We need the top cover of a folding six-rotor camera drone, 60,000 a year. Datum: the point where the six arms' axes meet in plan, at the height of the seam, z up, nose toward −y.

- Seam outline of the lower half: 190 x 139 mm, from y = −99.5 to 90.
- Six 2.2 mm thread-forming screws from below at (±51, 31), (±47, −30), (±14, −73).
- Six arms, every 60° from +x, rise 15° from r = 95; where they pass the cover they are 20 mm wide, 21.2 mm over the wires on their flanks, and 8.6 mm high over their axis. Their hinge forks inside are 26 mm wide and reach z = 11.
- Electronics reach z = 20 mid-body and need air.
- Satellite board: screws (±17.5, 48), top at z = 15, with a 25 mm square antenna under an open roof.
- Switch board: screws (±9, −84.5), top at z = 2, with a 6.9 mm button between them.
- Antenna cap 41 x 50 x 1.6 mm, sunk 1.2 mm deep at y = 52.5, z = 25.8, sloping 8° to the tail; a 1 mm trim band round the crown, which lies flush.

The frame carries the flight loads. The cover is seen, handled and used outdoors.

This is a large visible skin with many openings and little load, so it is moulded in PC-ABS and painted. Flanks are 1.6 mm thick and the crown about 2 mm. The trim's recess takes 1.05 mm of that and leaves about 1 mm under the band.

Six shoulders grow out of the body to cover the hinge forks. Each mouth is 21.8 mm wide at its top and 22.1 mm at the seam, so an arm clears it by at least 0.3 mm a side at the wires on its flanks.

The air slots, mouths, antenna opening and button hole all open along the pull or at the rim, so the core can shut on the cavity without slides. All widen toward the core, the button hole by 0.5° a side and the others by about 1°; upright sides, the mouths' some 9 mm high, would drag on the core as the cover comes off. Seven slots on each flank and eight in each grille let heat out.

Ten screw bosses hang from the roof: six for the shell screws, two for each board. The boards' holes are 6.3 mm deep, and most roots have a 0.5 mm radius. With holes that short, the six for the shell screws would be solid above them and meet the 2 mm visible skin 5 mm thick, which leaves sink marks. These six holes therefore run on to the skin's inner face, about 13 to 16 mm deep, and only a ring with a 1.8 mm wall meets the skin. That is still more than the usual 60% of the skin, so a faint mark may remain. The core pins for these holes are slender, 1.5 mm thick at the tip, so they are inserts that can be changed. The antenna sits under a 28 x 34 mm opening in a raised plinth that carries the cap's slope.

The model, in CadQuery:

```python
"""Upper shell."""

import math
import cadquery as cq

SIDES = (1, -1)
DRAFT = 1
RIB_ROOT = 0.5
SCREW_PILOT = 1.75
BOSS_D = 5
WALL = 1.6
CROWN_WALL = 2
SEAM_LINE = [(0, -99.5), (18, -96.5), (34, -87), (48, -69), (59, -49), (66.5, -24), (69.5, 0), (67, 25), (57.5, 54), (45, 72), (26, 86.5), (0, 90)]
CREASE_Z, PANELS = 16, (3, 6, 9, 13, 16, 19, 25)  # the flanks' panels meet inside the shoulders
CREASE_LINE = [(0, -93), (16, -90.5), (30, -81), (40, -64), (47, -47), (52, -23), (53.5, 0), (53, 24), (49.5, 49), (39.5, 63), (24, 77), (0, 81)]
CROWN_Y, CROWN_Z, CROWN_ALONG, CROWN_ACROSS, CREASE_R = 5, 26.6, 290, 170, 3
GROOVE_R, GROOVE_END, GROOVE_ROWS = 2.4, 12.5, ((-66, -0.5), (-12, 1.75), (18, 1.35))  # y and depth
LIP_R, LIP_ARC = 1.6, ((-24, 87), (0, 90), (24, 87))  # the bead along the rim at the tail
EDGE_R = 0.6  # at the shoulders' mouths
VENT_W = 2
VENTS = [((54.5, -14.5), (55.5, -15.5)), ((53.5, -19.5), (58, -22)), ((53.2, -24), (60.5, -28.5)), ((52.5, -28.5), (60, -33.3)), ((51.8, -33.3), (58.4, -37.6)), ((51, -37.8), (56.6, -41.7)), ((50.2, -42.3), (54.8, -45.7))]
SHELL_SCREWS = [(s * x, y) for x, y in ((51, 31), (47, -30), (14, -73)) for s in SIDES]
TRIM_T, TRIM_GAP, GRILLE_W = 1, 0.15, 1.5
TRIM_GATE, GATE_POCKET = (48, 39.3), (1.3, 7, 0.15)  # each leg's gate, and the pocket in the recess's edge that takes its vestige
TRIM_OUTER = [(0, -91), (12, -89.8), (22.5, -86), (27.5, -78.5), (33.7, -60), (38.7, -40), (42.5, -20), (45.3, 0), (47.5, 30), (47.5, 45), (45, 52.5), (36, 62.5), (26, 71.5)]
TRIM_INNER = [(0, -79), (11, -78.5), (20, -76.7), (25, -71.5), (29.3, -60), (34.6, -40), (38.3, -20), (41, 0), (42.2, 22), (41, 32), (36, 39), (26, 46.5)]
GRILLE = [((28.3, 48), (31, 63.5)), ((31.2, 46), (34.6, 60.5)), ((34, 44), (38, 57)), ((36.7, 42), (41.2, 53.5)), ((39, 39.7), (44, 50)), ((41, 37), (45.3, 44.5)), ((42.7, 33.3), (45.5, 37.5)), ((44, 28), (45.4, 31))]
CAP_W, CAP_L, CAP_T, CAP_FULL, CAP_SLOPE, CAP_Y, CAP_Z = 41, 50, 1.2, 5, 8, 52.5, 25.8
CAP = cq.Location((0, CAP_Y, CAP_Z), (1, 0, 0), -CAP_SLOPE)
PLINTH_RIM, PLINTH_DEEP, PLINTH_SIDE, PLINTH_FRONT, PLINTH_REAR, PLINTH_BLEND = 1.2, 14, 6.5, 17, 7, 3
GPS_Y = 48
GPS_Z = 15
GPS_SCREW_X = 17.5
POWER_Y = -84.5
POWER_D = 7
POWER_STOP_Z = 7.8
SWITCH_Z = 2
SWITCH_SCREW_X = 9
ARM_ANGLES = (0, 60, 120, 180, 240, 300)
ARM_R = 95
ARM_RISE = 15
ARM = cq.Location((ARM_R, 0, 0), (0, 1, 0), -ARM_RISE)
MOUTH_S, MOUTH_HALF, MOUTH_TOP, SHOULDER_FLARE, SHOULDER_R, SHOULDER_BLEND = -1.5, 16.5, 13.8, 0.31, 5, 2.5
SHOULDER_ROOT = 58
SHOULDER_TOPS = {0: 10.7, 60: 7, 120: 7, 180: 10.7, 240: 17, 300: 17}  # heights at SHOULDER_ROOT
CHIN_R = 93.5
NOTCH_HALF, NOTCH_TOP = 10.9, 9.6
FLUTES, FLUTE_W, FLUTE_DEEP = [(71, 24), (75.3, 22.4), (79.6, 20.6), (84, 18.6)], 2.3, 0.35


def tan(degrees):
    return math.tan(math.radians(degrees))


def turn(angle):
    """A turn about the upright axis."""
    return cq.Location((0, 0, 0), (0, 0, 1), angle)


def both(half):
    """A closed outline from its right half, whose ends lie on the centre line."""
    return [*half, *((-x, y) for x, y in half[-2:0:-1])]


def seams(body, *parts):
    """The edges of a body that the parts it was made from didn't have."""
    old = [edge for part in parts for edge in part.Edges()]
    return cq.Compound.makeCompound(body.Edges()).cut(*old).Edges()


def post(d, z0, z1, at=(0, 0), draft=DRAFT):
    """A round boss or pin, d across at z0, that narrows toward z1."""
    high = z1 - z0
    return cq.Solid.makeCone(d / 2, d / 2 - high * tan(draft), high, cq.Vector(*at, z0), cq.Vector(0, 0, 1))


def block(xs, ys, z0, z1, r=0, draft=DRAFT):
    """A pad or pocket over xs and ys at z0, with corner radius r, that narrows toward z1."""
    ends = []
    for z, less in ((z0, 0), (z1, abs(z1 - z0) * tan(draft))):
        end = cq.Sketch().rect(abs(xs[1] - xs[0]) - 2 * less, abs(ys[1] - ys[0]) - 2 * less)
        if r:
            end = end.vertices().fillet(max(r - less, r / 4))
        ends.append(end.moved(cq.Location(cq.Vector(sum(xs) / 2, sum(ys) / 2, z))))
    return cq.Workplane().placeSketch(*ends).loft(ruled=True).val()


def slots(ends, width, z0, z1, draft=0):
    """Round-ended slots between pairs of points, on both sides of the centre line."""
    part = cq.Workplane("XY", origin=(0, 0, z0))
    for a, b in ends:
        for s in SIDES:
            angle = math.degrees(math.atan2(b[1] - a[1], s * (b[0] - a[0])))
            part = part.pushPoints([(s * (a[0] + b[0]) / 2, (a[1] + b[1]) / 2)]).slot2D(math.dist(a, b) + width, width, angle)
    return part.extrude(z1 - z0, taper=draft).val()


def squircle(wide, long, y, z):
    """The antenna cap's outline: a rectangle with bowed sides."""
    rays = [(t, (abs(math.cos(t)) ** CAP_FULL + abs(math.sin(t)) ** CAP_FULL) ** (-1 / CAP_FULL)) for t in (math.pi * (k + 6) / 12 for k in range(24))]
    points = [cq.Vector(wide / 2 * r * math.cos(t), y + long / 2 * r * math.sin(t), z) for t, r in rays]
    return cq.Wire.assembleEdges([cq.Edge.makeSpline(points, periodic=True, parameters=list(range(25)))])


def waterline(line, z, inset, leans):
    """A closed shell outline at height z, set in by a wall that leans as far as leans says at each point."""
    points = [cq.Vector(x, y, z) for x, y in both(line)]
    normals = [cq.Vector(0, 0, 1).cross(b - a).normalized() for a, b in zip(points[-1:] + points, points[1:] + points[:1])]
    points = [p + n * (inset * math.hypot(1, lean)) for p, n, lean in zip(points, normals, leans + leans[-2:0:-1])]
    count = len(points)
    ways = [(points[(k + 1) % count] - points[k - 1]).normalized() for k in range(count)]
    return cq.Wire.assembleEdges([cq.Edge.makeSpline([points[k % count] for k in range(a, b + 1)], [ways[a], ways[b % count]]) for a, b in zip(PANELS, PANELS[1:])])


def between(a, b, share):
    return [(p[0] + (q[0] - p[0]) * share, p[1] + (q[1] - p[1]) * share) for p, q in zip(a, b)]


def leaning(a, b, high):
    return [math.dist(p, q) / high for p, q in zip(a, b)]


def crown(drop=0):
    """All that lies under the crown, lowered by drop: an arc across, swept along an arc."""
    edge = CROWN_Z - drop - CROWN_ACROSS + math.sqrt(CROWN_ACROSS**2 - 80**2)
    axis_z = CROWN_Z - CROWN_ALONG
    return (
        cq.Workplane("XZ", origin=(0, CROWN_Y, 0))
        .moveTo(-80, edge)
        .threePointArc((0, CROWN_Z - drop), (80, edge))
        .lineTo(80, -40)
        .lineTo(-80, -40)
        .close()
        .revolve(50, (0, axis_z, 0), (1, axis_z, 0))
        .rotate((0, CROWN_Y, axis_z), (1, CROWN_Y, axis_z), -25)
        .val()
    )


def shoulder(top, inset=0):
    """An upper shoulder along X, from inside the shell to its mouth."""
    mouth = (ARM * cq.Location(cq.Vector(MOUTH_S, 0, MOUTH_TOP))).toTuple()[0][0]
    ends = []
    for x in (SHOULDER_ROOT - 12, CHIN_R + 6):
        wide = MOUTH_HALF + (CHIN_R - x) * SHOULDER_FLARE - inset * 1.05
        high = top + (MOUTH_TOP - top) * (x - SHOULDER_ROOT) / (mouth - SHOULDER_ROOT) - inset
        across = [(-wide - 3 * tan(9), -3), (wide + 3 * tan(9), -3), (wide - high * tan(9), high), (high * tan(9) - wide, high)]
        end = cq.Sketch().polygon([*across, across[0]]).vertices(">Y").fillet(SHOULDER_R - inset)
        ends.append(end.moved(cq.Location(cq.Vector(0, 0, x))))
    beyond = cq.Workplane("XY", origin=(MOUTH_S - inset, 0, 0)).box(50, 100, 100, centered=(False, True, True)).val().moved(ARM)
    part = cq.Workplane("YZ").placeSketch(*ends).loft(ruled=True).cut(beyond)
    if inset != FLUTE_DEEP:
        part = part.faces(">X").edges("not <Z").fillet(WALL / 2 if inset else EDGE_R)
    return part.val()


def plinth(inset=0):
    """The antenna cap's plinth, in the cap's place."""
    wide, long = CAP_W + 2 * (PLINTH_RIM - inset * 1.2), CAP_L + 2 * (PLINTH_RIM - inset * 1.35)
    rings = [squircle(wide + 2 * PLINTH_SIDE * k, long + (PLINTH_FRONT + PLINTH_REAR) * k, (PLINTH_REAR - PLINTH_FRONT) * k / 2, -PLINTH_DEEP * k) for k in (1, inset * 1.6 / PLINTH_DEEP)]
    body = cq.Workplane(obj=cq.Solid.makeLoft(rings, True))
    if inset:
        body = body.edges(">Z").fillet(inset / 2)
    return body.val().moved(CAP)


def flanks(inset=0):
    leans = leaning(SEAM_LINE, CREASE_LINE, CREASE_Z)
    return cq.Solid.makeLoft([waterline(between(SEAM_LINE, CREASE_LINE, z / CREASE_Z), z, inset, leans) for z in (-2, 30)], True)


def groove(wall=0):
    """The round groove along the crown, which runs out toward the nose, or with a wall the bead under it."""
    start, middle, end = ((y, CROWN_Z - CROWN_ALONG + math.sqrt(CROWN_ALONG**2 - (y - CROWN_Y) ** 2) + GROOVE_R - deep) for y, deep in GROOVE_ROWS)
    radius = GROOVE_R + wall
    path = cq.Workplane("YZ").moveTo(*start).threePointArc(middle, end)
    way = path.val().tangentAt(0)
    return (
        cq.Workplane(cq.Plane(path.val().startPoint(), cq.Vector(1, 0, 0).cross(way), way))
        .circle(radius)
        .sweep(path)
        .intersect(block((-radius - 0.2, radius + 0.2), (GROOVE_ROWS[0][0] - 10, GROOVE_END + wall), 10, 35, radius, 0))
        .val()
    )


def tail_lip():
    path = cq.Workplane("XY", origin=(0, 0, -0.3)).moveTo(*LIP_ARC[0]).threePointArc(*LIP_ARC[1:])
    return (
        cq.Workplane(cq.Plane(path.val().startPoint(), cq.Vector(0, 0, -1), path.val().tangentAt(0)))
        .circle(LIP_R)
        .sweep(path)
        .faces("%PLANE")
        .edges()
        .fillet(LIP_R - 0.4)
        .val()
    )


def upper_bosses():
    """Place and foot of the bosses for the shell screws, the satellite board and the switch board."""
    return [(at, 0) for at in SHELL_SCREWS] + [((s * x, y), z) for x, y, z in ((GPS_SCREW_X, GPS_Y, GPS_Z), (SWITCH_SCREW_X, POWER_Y, SWITCH_Z)) for s in SIDES]


def upper_skin():
    """The upper shell's outer body. It runs on below the seam."""
    grip = shoulder(SHOULDER_TOPS[0], FLUTE_DEEP)
    flutes = [block((x - FLUTE_W / 2, x + FLUTE_W / 2), (-long / 2, long / 2), 9, 20, 1, 0).cut(grip) for x, long in FLUTES]

    body = cq.Workplane(obj=flanks()).intersect(crown()).faces(">Z").edges().fillet(CREASE_R).val()
    foot = plinth()
    part = body.fuse(foot).clean()
    part = part.fillet(PLINTH_BLEND, seams(part, body, foot)).clean()

    # The front shoulders run out into the crown; side and rear ones are blended in
    front = [shoulder(top).moved(turn(a)) for a, top in SHOULDER_TOPS.items() if top > CREASE_Z]
    others = [shoulder(top).moved(turn(a)) for a, top in SHOULDER_TOPS.items() if top < CREASE_Z]
    body = part.fuse(*front).clean()
    part = body.fuse(*others).clean()
    part = part.fillet(SHOULDER_BLEND, [e for e in seams(part, body, *others) if e.positionAt(0.5).z > -1.9]).clean()
    part = part.fuse(tail_lip()).clean()

    # Recesses for trim and cap, the centre groove and the grip flutes
    trim = trim_outline(TRIM_GAP).cut(crown(TRIM_T + 0.05))
    cap = cq.Solid.makeLoft([squircle(CAP_W + more, CAP_L + more, 0, z) for more, z in ((-0.2, -CAP_T), (0.6, 1))], True).moved(CAP)
    part = part.cut(trim, cap, groove(), *flutes, *(flute.moved(turn(180)) for flute in flutes)).clean()
    (x, y), (wide, long, deep) = TRIM_GATE, GATE_POCKET
    pockets = slots([((x, y - (long - wide) / 2), (x, y + (long - wide) / 2))], wide, 10, 30)
    return part.cut(pockets.cut(crown(TRIM_T + 0.05 + deep))).clean()


def upper_room():
    """The room inside the upper shell, less its bosses."""
    part = cq.Workplane(obj=flanks(WALL)).intersect(crown(CROWN_WALL + 0.1)).faces(">Z").edges().fillet(CREASE_R - WALL).val()
    # The shell screws' holes run on to the skin's inner face, so that no solid boss leaves a sink mark
    deep_holes = [post(SCREW_PILOT + 0.07, -0.1, 20, at, 0.6).intersect(part) for at in SHELL_SCREWS]
    under_trim = trim_outline(1.2).cut(crown(CROWN_WALL + 0.3))
    shoulders = []
    for a, top in SHOULDER_TOPS.items():
        hollow = shoulder(top, WALL).moved(turn(a))
        shoulders.append(hollow.cut(under_trim) if top > CREASE_Z else hollow)
    body = part.fuse(plinth(WALL), *shoulders).clean()

    bosses = [post(BOSS_D - 0.2, z, 30, at, -0.7) for at, z in upper_bosses()] + [post(POWER_D + 3, POWER_STOP_Z, 30, (0, POWER_Y), -0.7)]
    part = body.cut(*bosses).clean()
    # All roots are rounded but those of the bosses that stand in the front shoulders' folds and against the plinth's blend
    roots = [e for e in seams(part, body, *bosses) if all(abs(e.positionAt(0.5).y - y) > BOSS_D for y in (SHELL_SCREWS[2][1], GPS_Y))]
    part = part.fillet(RIB_ROOT, roots).clean()
    part = part.cut(groove(WALL)).clean()
    holes = [post(SCREW_PILOT + 0.07, z - 0.1, z + 6.3, at, 0.6) for at, z in upper_bosses() if at not in SHELL_SCREWS]
    return part.fuse(*deep_holes, *holes).clean()


def upper_openings():
    """Air slots, the six mouths, and the openings for the antenna and the power button. All widen toward the core."""
    foot = NOTCH_HALF + (NOTCH_TOP + 12) * tan(DRAFT)
    mouth = (
        cq.Workplane("YZ", origin=(MOUTH_S - 2.5, 0, 0))
        .polyline([(-foot, -12), (foot, -12), (NOTCH_HALF, NOTCH_TOP), (-NOTCH_HALF, NOTCH_TOP)])
        .close()
        .extrude(4.5)
        .edges("|X and >Z")
        .fillet(3)
        .val()
    )
    # Slots and antenna opening start wider, so that the draft leaves them their full width at the skin
    return [slots(VENTS, VENT_W + 0.4, 2, 30, DRAFT), slots(GRILLE, GRILLE_W + 0.85, 2, 30, DRAFT), *(mouth.moved(turn(a) * ARM) for a in ARM_ANGLES),
            block((-14.2, 14.2), (CAP_Y - 17.2, CAP_Y + 17.2), 15, 35, 4, DRAFT), post(POWER_D + 0.5, POWER_STOP_Z - 1, 20, (0, POWER_Y), 0.5)]


def trim_outline(grow=0):
    """The trim band seen from above, as an upright prism."""
    def edge(half, way):
        line = [cq.Vector(x, y, 0) for x, y in (*((-x, y) for x, y in half[:0:-1]), *half)]
        ways = [(b - a).normalized() for a, b in zip(line[:1] + line, line[1:] + line[-1:])]
        line = [p + cq.Vector(0, 0, way * grow).cross(t) - cq.Vector(math.copysign(grow, p.x) * (k in (0, len(line) - 1)), 0, 0) for k, (p, t) in enumerate(zip(line, ways))]
        return line, [cq.Edge.makeSpline(line[k:k + 3], [ways[k], ways[k + 2]]) for k in range(0, len(line) - 2, 2)]

    (outer, outside), (inner, inside) = edge(TRIM_OUTER, -1), edge(TRIM_INNER, 1)
    left, right = (cq.Edge.makeLine(outer[end], inner[end]) for end in (0, -1))
    outline = cq.Wire.assembleEdges([*outside, right, *reversed(inside), left])
    return cq.Workplane(obj=outline).toPending().extrude(40).val()


shell = upper_skin().cut(upper_room(), block((-120, 120), (-120, 120), 0, -10, 0, 0)).clean()
shell = shell.cut(*upper_openings()).clean()

result = cq.Workplane(obj=shell)
```
